- End cap of a vacuum gripper bar. It lets compressed air in and exhaust out, and blows the carton free.
- Datum: top middle of the bar's end face, which is 130 mm wide and 50 mm high; x sideways, depth downward.
- Openings in that face: two ejector nozzles, 6 mm bore, at x = ±10, 12 deep; exhaust rooms from x = ±21 to ±54, 3 to 28 deep at most; one vacuum room, 31 to 47 deep across x = ±54, but from 23 deep within x = ±18.
- M4 threads at x = ±59, 14 and 43 deep. A flat gasket lies between, with 12 mm holes round the nozzles.
- Two T-slots run along the bar's top at x = ±45, 8.2 mm wide at the mouth, 18 mm inside and 12 deep.
- Hoses come from above to G1/8 fittings up to 18.5 mm across. The blow-off hose may come on either side.
- Two silencers, 10 mm across with a 12 × 3 mm head, reach into the exhaust rooms.
- Air: 6 bar. Up to 20 mm may be added to the bar's length.
- 240 a year.

Three separate air paths have to cross one thin block, so I mill it from 6061 flat bar, 16 mm thick, and paint it.

The middle G1/8 port drills down into a 28 × 6 mm pocket, 5 mm deep, in the gasket face. It spans both nozzles, and 6 bar on it and round the nozzles pushes with under 200 N against four M4 screws.

The outer ports stand at ±28 mm, which leaves room for a spanner. From each, a 4 mm duct runs down to 39 mm and meets a 6 mm hole into the vacuum room. Either side can take the hose; the other is plugged.

The silencers press into 10 mm holes at ±38 mm, 22 deep, 3 mm clear of the ducts. Their heads lie in slots 4 mm deep, so nothing stands out to be knocked off. The screw heads sit in 4 mm notches open to the sides. Two 16 × 6 mm notches cut the top edge at ±45 mm.

The part in FreeCAD (millimetres):

```python
"""Inlet cap. The middle port feeds the ejectors, the outer ones blow off; the windows let the exhaust out.

The origin is the top middle of the gasket face. y points up, so depths are negative y; z points away from the bar.
"""

import math
import FreeCAD as App
import Part
from FreeCAD import Vector

PITCH = {2.5: 0.45, 3: 0.5, 4: 0.7, 5: 0.8, 6: 1, 8: 1.25, 9.73: 0.907, 10: 1.5, 12: 1.75, 16: 2, 20: 1.5, 22: 1, 25: 1.5}
G18 = 9.73  # ISO 228 G1/8
CLEAR = {2.5: 2.9, 3: 3.4, 4: 4.5, 5: 5.5, 6: 6.6, 8: 9, 10: 11, 12: 13.5}  # ISO 273 medium
BAR_W = 130
BAR_H = 50
CAP_T = 16
BAR_SLOT = 45
CAP_SCREWS = [(side * 59, z) for side in (-1, 1) for z in (-14, -43)]
CAP_NOTCH, CAP_NOTCH_DEEP, CAP_EDGE, CAP_SLOT = 9, 4, 2, (16, 6)
EJECTORS = [(-10, -12), (10, -12)]
BLOW_OFF, BLOW_OFF_Z, EXHAUST, WINDOW = 28, -39, (38, -22), (30, 32, 13, 4)  # WINDOW: centre, length, height, depth
GALLERY = (28, 6, 5)
PORT_TAP = 8
SILENCER_D = 10
DUCT_D = 4


def both_sides(half):
    return half + [(-x, y) for x, y in half[::-1]]


def tap_drill(m):
    return round((m - PITCH[m]) * 20 + 0.01) / 20


def tapped(m, depth):
    """A blind thread that runs down from z = 0; its core hole goes three pitches further."""
    core, deep = tap_drill(m), depth + 3 * PITCH[m]
    points = [(0, 2), (m, 2), (m, -depth), (core, -depth), (core, -deep), (0, -deep - 0.18 * core)]
    outline = Part.makePolygon([Vector(d / 2, 0, z) for d, z in points + points[:1]])
    return Part.Face(outline).revolve(Vector(0, 0, 0), Vector(0, 0, 1), 360)


def slot(x, y, z, length, width, height):
    """A slot along x with its overall length, centred on (x, y), that rises from z."""
    r = width / 2
    a, b = x - length / 2 + r, x + length / 2 - r
    wire = Part.Wire([
        Part.LineSegment(Vector(a, y - r, z), Vector(b, y - r, z)).toShape(),
        Part.Arc(Vector(b, y - r, z), Vector(b + r, y, z), Vector(b, y + r, z)).toShape(),
        Part.LineSegment(Vector(b, y + r, z), Vector(a, y + r, z)).toShape(),
        Part.Arc(Vector(a, y + r, z), Vector(a - r, y, z), Vector(a, y - r, z)).toShape(),
    ])
    return Part.Face(wire).extrude(Vector(0, 0, height))


PORTS = [(-BLOW_OFF, CAP_T / 2), (0, CAP_T / 2), (BLOW_OFF, CAP_T / 2)]


def cap_outline():
    w, (wide, deep) = BAR_W / 2, CAP_SLOT
    return both_sides([(w, -BAR_H), (w, -CAP_EDGE), (w - CAP_EDGE, 0), (BAR_SLOT + wide / 2, 0), (BAR_SLOT + wide / 2, -deep), (BAR_SLOT - wide / 2, -deep), (BAR_SLOT - wide / 2, 0)])


def cap_blank():
    """z = 0 is the face toward the bar."""
    points = cap_outline()
    outline = Part.makePolygon([Vector(x, y, 0) for x, y in points + points[:1]])
    cap = Part.Face(outline).extrude(Vector(0, 0, CAP_T))
    for x, y in CAP_SCREWS:
        cap = cap.cut(slot(x + math.copysign(5, x), y, CAP_T - CAP_NOTCH_DEEP, 10 + CAP_NOTCH, CAP_NOTCH, CAP_NOTCH_DEEP))
        cap = cap.cut(Part.makeCylinder(CLEAR[4] / 2, CAP_T, Vector(x, y, 0)))
    return cap


EXHAUSTS, BLOW_OFFS = [(side * EXHAUST[0], EXHAUST[1]) for side in (-1, 1)], [(side * BLOW_OFF, BLOW_OFF_Z) for side in (-1, 1)]

cap = cap_blank()
for side in (-1, 1):
    cap = cap.cut(slot(side * WINDOW[0], EXHAUST[1], CAP_T - WINDOW[3], WINDOW[1], WINDOW[2], WINDOW[3]))
cap = cap.cut(slot(0, EJECTORS[0][1], 0, *GALLERY))
for x, y in EXHAUSTS:
    cap = cap.cut(Part.makeCylinder(SILENCER_D / 2, CAP_T, Vector(x, y, 0)))
for x, y in BLOW_OFFS:
    cap = cap.cut(Part.makeCylinder((DUCT_D + 2) / 2, CAP_T / 2 + 3, Vector(x, y, 0)))
for x, z in PORTS:
    place = App.Placement(Vector(x, 0, z), App.Rotation(Vector(1, 0, 0), -90))
    cap = cap.cut(tapped(G18, PORT_TAP).transformed(place.toMatrix()))
for x, z in PORTS[::2]:
    cap = cap.cut(Part.makeCylinder(DUCT_D / 2, -BLOW_OFF_Z, Vector(x, 0, z), Vector(0, -1, 0)))

result = cap.removeSplitter()
Part.show(result)
```
